This tank holds a scrubber's clean water and carries its dirty-water tank and rider. Datum: floor plate's top; x from centreline, positive to the machine's left, y from nose.

- At least 60 litres, with detergent.
- Batteries and electrics stand inside its outline: x ±183, y 630–1160, 320 high. Their tray: x ±187 from y 622, 40 high.
- The dirty tank drops in above: x ±222, y 590–1186 at z 338, flaring 2° upward; 2,000 N. Its floor is lowest along x 0, with z 330 at y 1125, and rises 1.5° forward and 2° to each side. Its rim overhangs from z 458 at y 520 to z 680 at y 1058.
- M8 floor screws: x ±231, y 570 and 1200.
- Bottom ports 25: x 231, y 800 and 880.
- Rear, y 1240: 50 filler x 185, z 635; 12 ports x −185, z 50 and 630; M8 x −5, z 580; M5 x ±104 and ±136, z 652.
- Flanks, x ±272: M8 y 1085, z 645.
- M5 cable clips: top (−157, 1222); behind batteries x −155, z 255.
- 300 yearly; cheap tooling.

Batteries below and a second tank above leave the water a jacket round both. At 300 a year with little tooling money, rotomoulding makes that closed hollow shape in one piece of HDPE, with 6 mm walls and edges rounded to 12 mm.

The battery bay widens downward by 2° and the upper well widens upward by 2°, so both cores draw out. Between them a ledge 42 mm wide at each side carries the dirty tank.

The well is 6 mm larger all round than that tank. Over 600 mm, 1 % of shrinkage moves each end by 3 mm, and two mouldings can differ by twice that.

The tall flat walls would bulge, so seven 20 mm holes in the bay's walls let tie rods be welded across to the outer skin. Screw points are drilled and countersunk for welded-in closed bosses, which cannot leak along a thread. The jacket holds 66 litres up to the filler.

The part in CadQuery (millimetres):

```python
"""Clean tank. Z is measured from the ground: the floor plate's top lies at z 280."""

import math
import cadquery as cq


def tan(degrees):
    return math.tan(math.radians(degrees))


def polar(r, degrees):
    return r * math.cos(math.radians(degrees)), r * math.sin(math.radians(degrees))


def pairs(x, *ys):
    return [(s * x, y) for y in ys for s in SIDES]


def both_sides(half):
    return [*half, *((-x, *rest) for x, *rest in reversed(half))]


SIDES = (-1, 1)  # the robot's right, then its left
INSERT, SMALL_INSERT = (8, 20, 20, 30, 0.5), (5, 12, 13, 16, 0.5)  # spin-weld bosses in the rotomouldings: thread, outside, length, conical head and its rim
DRILL_POINT = 118
HALF_WIDTH, LENGTH, FLOOR_Z = 275, 1240, 280
PLATE = 5
HOOK_Y = 1085
HOOK_Z = 925
TANK_HALF, TANK_Y, TANK_WALL, TANK_EDGE, TANK_CORNER, HEEL_ROOM = 272, 520, 6, 12, 45, 24
TANK_FRONT_Z, TANK_KNEE_Y, TANK_TOP_Z = 735, 1070, 962
TANK_SLOPE = (TANK_TOP_Z - TANK_FRONT_Z) / (TANK_KNEE_Y - TANK_Y)
TANK_PLAN = both_sides([(TANK_HALF, LENGTH, TANK_CORNER), (TANK_HALF, TANK_Y, TANK_CORNER), (165, TANK_Y, 150), (65, TANK_Y + HEEL_ROOM, 300)])
BAY_HALF, BAY_Y, BAY_END, LEDGE_Z = 186, 626, 1165, 618  # battery bay at its top
WELL_HALF = 228
WELL_Y = 584
WELL_END = 1192
TANK_DRAFT, KEEL_Z, KEEL_R, FALL, CROSS_FALL = 2, 610, 1000, 1.5, 2  # the recovery tank's floor falls from both sides and from the front to the drain
FLANKS = [[(595, 296, 14), (1190, 296, 20), (1190, 590, 25), (595, 345, 40)], [(770, 307, 10), (1178, 307, 12), (1178, 540, 20), (770, 328, 12)]]
FLANK_RISE = 3
FLANK_BEVEL = 70
REAR_RIB = (50, 140, 296, 790, 20)
STAY_D, STAY, STAY_Z, STAYS_Y = 20, 78, 540, (760, 890, 1020)  # they tie the clean tank's outer walls to the bay's, as moulded kiss-offs would
LID_Z = 958
LID_TOP = 1098
HINGE_X = 120
HINGE_SCREWS = pairs(16, 26)
FLAP_SCREWS = [(s * HINGE_X + x, z) for s in SIDES for x, z in HINGE_SCREWS]
LEAF_SCREWS = [(x, LID_Z - z) for x, z in FLAP_SCREWS]
TANK_BOLTS, OUTLET_AT, LOW_SWITCH_AT = pairs(231, 570, 1200), (231, 800), (231, 880)
FILLER_AT, CLIP_AT, SIGHT_ENDS = (185, 915), (-5, 860), [(-185, 330), (-185, 910)]  # x, z on the rear
SIGHT_D = 12
DRAIN_AT = (-5, 1125)
X, Y, Z = cq.Vector(1, 0, 0), cq.Vector(0, 1, 0), cq.Vector(0, 0, 1)


def plan(z=0):
    return cq.Plane.named("XY", (0, 0, z))


def front(y=0):
    """Sketch plane with x across and z up."""
    return cq.Plane.named("XZ", (0, y, 0))


def side(x=0):
    """Sketch plane with y across and z up."""
    return cq.Plane.named("YZ", (x, 0, 0))


def on(plane, spots, shift=(0, 0)):
    """Points of a sketch plane, in space."""
    return [plane.toWorldCoords((u + shift[0], v + shift[1])) for u, v in spots]


def outline(plane, corners):
    """A polygon; a third number at a corner is its radius."""
    points = [cq.Vector(c[0], c[1], 0) for c in corners]
    path = []
    for i, (corner, (_, _, *radius)) in enumerate(zip(points, corners)):
        if not radius:
            path.append([corner])
            continue
        r = radius[0]
        back = (points[i - 1] - corner).normalized()
        ahead = (points[(i + 1) % len(points)] - corner).normalized()
        half = back.getAngle(ahead) / 2
        run = r / math.tan(half)
        middle = corner + (back + ahead).normalized() * (r / math.sin(half) - r)
        path.append([corner + back * run, middle, corner + ahead * run])
    sketch = cq.Workplane(plane).moveTo(path[0][-1].x, path[0][-1].y)
    for start, *arc in [*path[1:], path[0]]:
        sketch = sketch.lineTo(start.x, start.y)
        if arc:
            sketch = sketch.threePointArc(*arc)
    return sketch.close()


def rounded(plane, u0, u1, v0, v1, r):
    return outline(plane, [(u0, v0, r), (u1, v0, r), (u1, v1, r), (u0, v1, r)])


def twist_drill(d, starts, way, depth):
    tools = [cq.Solid.makeCylinder(d / 2, depth, start, way) for start in starts]
    if depth < PLATE:  # the point stays in the wall
        tools += [cq.Solid.makeCone(d / 2, 0, d / 2 / tan(DRILL_POINT / 2), start + way * depth, way) for start in starts]
    return cq.Workplane().newObject(tools)


def sharp_edges(body):
    """The edges at which two faces meet at an angle."""
    edges = []
    for edge in body.edges().vals():
        faces = edge.ancestors(body.val(), "Face").Faces()
        middle = edge.positionAt(0.5)
        if len(faces) == 2 and faces[0].normalAt(middle).getAngle(faces[1].normalAt(middle)) > math.radians(3):
            edges.append(edge)
    return edges


def room(skin, wall):
    """What a moulding of even wall encloses."""
    shells = skin.shell(-wall).shells().vals()
    inner = min(shells, key=lambda shell: shell.BoundingBox().DiagonalLength)
    return cq.Workplane(obj=cq.Solid.makeSolid(inner))


def tank_seam(lift):
    """The sloping top of the clean tank, seen from the side."""
    return [(LENGTH + 10, TANK_TOP_Z + lift), (TANK_KNEE_Y, TANK_TOP_Z + lift, 40), (TANK_Y - 10, TANK_FRONT_Z - 10 * TANK_SLOPE + lift)]


def drafted(half, y0, y1, r, way):
    """A core that has these sizes at the ledge, and widens upward (1) or downward (-1)."""
    slack = 30 * tan(TANK_DRAFT)
    foot = rounded(plan(LEDGE_Z - 30 * way), slack - half, half - slack, y0 + slack, y1 - slack, r - slack)
    return foot.extrude(way * LEDGE_Z, taper=-TANK_DRAFT)


def over_bed():
    """All that lies above the recovery tank's floor, and above the ledge on which it rests."""
    keel = cq.Plane(origin=(0, DRAIN_AT[1], KEEL_Z), xDir=(1, 0, 0), normal=(0, *polar(-1, -FALL)))
    section = [(0, 0, KEEL_R), *both_sides([(HALF_WIDTH, HALF_WIDTH * tan(CROSS_FALL)), (HALF_WIDTH, LID_TOP)])]
    return outline(keel, section).extrude(LENGTH, both=True)


def clean_tank_core():
    skin = (
        outline(plan(FLOOR_Z), TANK_PLAN)
        .extrude(TANK_TOP_Z)
        .intersect(outline(side(), [(TANK_Y - 10, 0), (LENGTH + 10, 0), *tank_seam(0)]).extrude(2 * HALF_WIDTH, both=True))
        .cut(drafted(BAY_HALF, BAY_Y, BAY_END, 20, -1))
        .cut(drafted(WELL_HALF, WELL_Y, WELL_END, 20, 1).intersect(over_bed()))
    )
    return skin.newObject(sharp_edges(skin)).fillet(TANK_EDGE).solids()


def clean_tank_skin(core, inset=0):
    """The tank with two swellings on each flank and two on its back; with inset, the face that lies so far inside it."""
    skin = room(core, inset) if inset else core
    flanks = [(outline(side(TANK_HALF + k * FLANK_RISE - inset), corners), FLANK_RISE) for k, corners in enumerate(FLANKS)]
    for foot, rise in (*flanks, (rounded(front(LENGTH - inset), *REAR_RIB), -FLANK_RISE)):
        if inset:
            foot = foot.offset2D(-inset * tan(45 - FLANK_BEVEL / 2))
        swelling = foot.extrude(rise, taper=FLANK_BEVEL)
        skin = skin.union(swelling).union(swelling.mirror("YZ"))
    return skin


# places, each with the direction that leads out of the tank
HOOKS = [(cq.Vector(s * TANK_HALF, HOOK_Y, HOOK_Z), X * s) for s in SIDES]
STAYS = [*((cq.Vector(s * (TANK_HALF - TANK_WALL), y, STAY_Z), X * s) for s in SIDES for y in STAYS_Y), (cq.Vector(0, LENGTH - TANK_WALL, STAY_Z), Y)]
BAY_REAR = cq.Plane(origin=(0, BAY_END, LEDGE_Z), xDir=(0, *polar(-1, 90 + TANK_DRAFT)), normal=(0, *polar(-1, TANK_DRAFT)))
TANK_TIES, TIE_SCREW = [(BAY_REAR, (70, -155)), (plan(TANK_TOP_Z), (-170, 1222))], (13, 0)  # screwed: glue fails on polyethylene


def insert_seats(boss, places, way, wall):
    """The hole for an insert, and the countersink in which its head is welded flush."""
    _, outside, _, head, rim = boss
    return [(outside, places, way, wall + 1), (head, places, way, rim)]


def clean_tank_holes():
    """Diameter, places, direction and depth of everything that is drilled in the clean tank."""
    bottom, rear, depth = plan(FLOOR_Z), front(LENGTH), TANK_WALL + 1
    bosses = [(INSERT, on(bottom, TANK_BOLTS), Z), (INSERT, on(rear, [CLIP_AT]), Y * -1), *((INSERT, [at], out * -1) for at, out in HOOKS),
              (SMALL_INSERT, on(rear, LEAF_SCREWS), Y * -1), *((SMALL_INSERT, on(face, [at], TIE_SCREW), face.zDir * -1) for face, at in TANK_TIES)]
    return [(25, on(bottom, [OUTLET_AT, LOW_SWITCH_AT]), Z, depth), (50, on(rear, [FILLER_AT]), Y * -1, depth), (SIGHT_D, on(rear, SIGHT_ENDS), Y * -1, depth),
            *((STAY_D, [at - out * STAY], out, 24) for at, out in STAYS), *(hole for boss in bosses for hole in insert_seats(*boss, TANK_WALL))]


core = clean_tank_core()
result = clean_tank_skin(core).cut(clean_tank_skin(core, TANK_WALL))
for hole in clean_tank_holes():
    result = result.cut(twist_drill(*hole))
```
